To free the thumb of a prosthetic hand, the wearer pushes a small slider, and that push has to reach the head of a spring-loaded locking rivet further down the same bore. From the bore's open end, the slider's end face stands at 14.9 mm and the underside of the 5 mm rivet head at 27.1 mm. The rivet's 3 mm shank runs between them in a bore of 5.3 mm, everything moves 3.6 mm together, and the spring pushes back with about 5 N. Thirty are needed a year, and sweat may enter.

A push between two faces on a common shank asks for a plain spacer tube. It is sawn from brass C260 tube and tumbled to take off the burrs, so no turning is needed.

The length is 27.1 − 14.9 = 12.2 mm, which fills the gap without lost motion. A tube of 4 mm outside with a 0.4 mm wall leaves a 3.2 mm bore, so it slips over the 3 mm shank with 0.2 mm of play. It also stays 0.65 mm clear of the bore around it, and its end rests fully on the 5 mm head.

The thin wall is strong enough: 5 N on 4.5 mm² is about 1 MPa. Brass does not rust in sweat.

The part in CadQuery (millimetres):

```python
"""Lock sleeve. The slider pushes the rivet's head through it.

Z = 0 is its end at the slider, 14.9 mm from the bore's open end; Z runs toward the rivet's head.
"""

import cadquery as cq

RIVET_L = 30
RIVET_OUT = 2.9
LOCK_TRAVEL = 3.6
SLOT_FROM = 3
SLIDER_L = 15.5
STEM_END = SLOT_FROM + SLIDER_L - LOCK_TRAVEL  # the slider's end face, from the bore's open end
SLEEVE_D, SLEEVE_WALL, SLEEVE_L = 4, 0.4, RIVET_L - RIVET_OUT - STEM_END  # between the slider and the rivet's head

result = (
    cq.Workplane("XY")
    .circle(SLEEVE_D / 2)
    .circle(SLEEVE_D / 2 - SLEEVE_WALL)
    .extrude(SLEEVE_L)
)
```
